- Middle section of a small servo motor, 0.8 kW, between front flange and rear cap. It holds the stator and carries its heat away.
- Measured back from the flange: stator 72 mm across, from 16 to 64 mm; rear cap at 80 mm.
- Spigots, 3 mm long: 69.9 mm in front, 71.8 mm behind.
- Four M4 screws, 100 mm long, clamp flange and cap together through this part, at (23.5, 36) from the axis and its quarter turns.
- Four M5 mounting screws on a 69.6 mm square, heads 8.5 mm, are reached from behind past the corners.
- A label, 77 × 24 mm, goes on top and should not be scraped off.
- A larger motor lies 60 mm below the axis.
- Peak torque 7.5 Nm; outdoors; 300 a year.

All the long features run straight through, so the die can make them: an 83 mm section with notched corners for the M5 heads, four 4.7 mm holes for the clamping screws, and a shallow flute in each side. After sawing, only the ends, the bores and one pin hole are machined. The ends are faced square to the bores, 80 mm apart, as they keep the bearings in flange and cap in line. The alloy is 6063-T6, painted.

The flutes are 32 mm wide and 0.7 mm deep, so a thin label lies below the surface.

The rear bore is 71.9 mm and shrinks on the 72 mm stator. It ends at a shoulder 16 mm from the front, where the bore narrows to 70 mm. A 3 mm cross pin at mid-stack secures the stator if the fit loosens with heat. The pin is hollow and its hole goes through the wall, so liquid sealant closes it against rain, as it does the joints at both ends.

The wall round the stator is about 4.8 mm. The screw holes leave only 1.65 mm to the side of each notch, which the extruder must hold.

The model, in CadQuery:

```python
"""Feed frame. Z runs forward along the shaft, and Y up.

Z = 0 is the motor's mounting face. The flange's rear face, from which the brief measures back, is at Z = -17.
"""

import math
import cadquery as cq


def polar(radius, angle, centre=(0, 0)):
    return centre[0] + radius * math.cos(math.radians(angle)), centre[1] + radius * math.sin(math.radians(angle))


def pinwheel(across, up):
    return [(across, up), (-up, across), (-across, -up), (up, -across)]


SHRINK_FIT = 0.1  # the stator in its heated frame: it stays tight to 138 C
EDGE = 0.5
CLEAR = {2.5: 2.9, 3: 3.4, 4: 4.5, 5: 5.5, 6: 6.6, 8: 9, 10: 11}
STATOR_STOP, STATOR_PIN_ANGLE = 1, -45  # a shoulder, and a spring pin tight in the yoke behind a tooth, locate each stator
FEED_PIN = (3, 8, 4)
FEED_SIZE = 83
FEED_EAR = 27.5
FEED_NOTCH = 4.5
FEED_EDGE = 2.5
FEED_FRAME_START = -17
FEED_FRAME_END = -97
FLUTE_WIDTH, FLUTE_DEPTH, FLUTE_GROOVE = 32, 0.7, (1.5, 1.2)  # a groove runs along each side of a flute: deep, wide
FEED_TIES = pinwheel(23.5, 36)
FEED_STATOR, FEED_STACK_AT = (43, 72, 48), -81


def frame_blank(size, ear, notch, edge, start, end):
    """A square motor section with its corners notched for the flange screws."""
    rear = cq.Workplane("XY", origin=(0, 0, start))
    inner = cq.selectors.BoxSelector((-ear - 1, -ear - 1, start - 1), (ear + 1, ear + 1, end + 1))
    return (
        rear.rect(size, 2 * ear)
        .extrude(end - start)
        .union(rear.rect(2 * ear, size).extrude(end - start))
        .edges("|Z")
        .edges(">X or <X or >Y or <Y")
        .fillet(edge)
        .edges("|Z")
        .edges(inner)
        .fillet(notch)
    )


FEED_STACK_END = FEED_STACK_AT + FEED_STATOR[2]


def stator_seat(stator, pin, rear, shoulder, front):
    """The bore from the rear up to the stator's shoulder, the narrower one in front of it, and the pin's hole"""
    seat = (stator[1] - SHRINK_FIT) / 2
    stop = stator[1] / 2 - STATOR_STOP
    bore = (
        cq.Workplane("XZ")
        .polyline([
            (0, rear),
            (seat + EDGE, rear),
            (seat, rear + EDGE),
            (seat, shoulder),
            (stop, shoulder),
            (stop, front - EDGE),
            (stop + EDGE, front),
            (0, front),
        ])
        .close()
        .revolve(360, (0, 0), (0, 1))
    )
    pin_side = cq.Plane(
        origin=(0, 0, shoulder - stator[2] / 2),
        xDir=(0, 0, 1),
        normal=(*polar(1, STATOR_PIN_ANGLE), 0),
    )
    return bore.union(cq.Workplane(pin_side).circle(pin[0] / 2).extrude(stator[1]))


length = FEED_FRAME_START - FEED_FRAME_END
half, side = FEED_SIZE / 2, FLUTE_WIDTH / 2
section = cq.Workplane("XY", origin=(0, 0, FEED_FRAME_END))

flutes = section.polarArray(half, 0, 360, 4).rect(2 * FLUTE_DEPTH, FLUTE_WIDTH).extrude(length)
grooves_x = section.rarray(2 * half, 2 * side, 2, 2).slot2D(2 * FLUTE_GROOVE[0], FLUTE_GROOVE[1]).extrude(length)
grooves_y = section.rarray(2 * side, 2 * half, 2, 2).slot2D(2 * FLUTE_GROOVE[0], FLUTE_GROOVE[1], 90).extrude(length)
ties = section.pushPoints(FEED_TIES).circle(CLEAR[4] / 2 + 0.1).extrude(length)

frame = (
    frame_blank(FEED_SIZE, FEED_EAR, FEED_NOTCH, FEED_EDGE, FEED_FRAME_END, FEED_FRAME_START)
    .cut(flutes)
    .cut(grooves_x)
    .cut(grooves_y)
    .cut(ties)
    .cut(stator_seat(FEED_STATOR, FEED_PIN, FEED_FRAME_END, FEED_STACK_END, FEED_FRAME_START))
)

result = frame
```
